- Purpose: the cross pivot of a swing-bolt latch. The bolt's head pulls on it, and it lets the bolt swing out of the way when the latch is open.
- Bolt: M6 cap screw, head 10 mm diameter and 6 mm high. It crosses the pivot's axis at right angles, at mid-length.
- Housing: a forged aluminium ear 32 mm wide, with a 12.2 mm cross hole. A slot 10.4 mm wide in the middle of the ear lets the bolt and its head through.
- Movement: up to 94 degrees by hand, a few times a day.
- Load: up to 3.6 kN along the bolt, carried to the ear on both sides of the slot.
- Rain and road salt reach it.
- Two are used per bicycle: 60,000 a year.

A plain 12 mm bar, 32 mm long, fills the ear from face to face and turns in the 12.2 mm hole.

The bolt passes through a 6.2 mm cross hole. A round bar gives a screw head only line contact, so a 10.5 mm spot face makes a flat seat, 4.5 mm from the axis. The head then presses on about 40 mm², or 90 MPa at 3.6 kN.

The hole and seat leave only about 40 of the bar's 113 mm² in the middle, just where the load bends it across the slot. That calls for a strong steel: 42CrMo4, hardened and tempered to 32 HRC.

It is sawn from bar, spot-faced and drilled, with no turning. Zinc plating keeps salt from seizing it, and at 8 µm it leaves the running clearance open.

CAD program (CadQuery, mm):

```python
"""Trunnion."""

import cadquery as cq

LATCH_EAR_W = 32
TRUNNION_D = 12
TRUNNION_SEAT = 4.5

result = (
    cq.Workplane("XY")
    .circle(TRUNNION_D / 2)
    .extrude(LATCH_EAR_W / 2, both=True)
    .copyWorkplane(cq.Workplane("YZ", origin=(TRUNNION_D / 2, 0, 0)))
    .cboreHole(6.2, 10.5, TRUNNION_D / 2 - TRUNNION_SEAT)
)
```
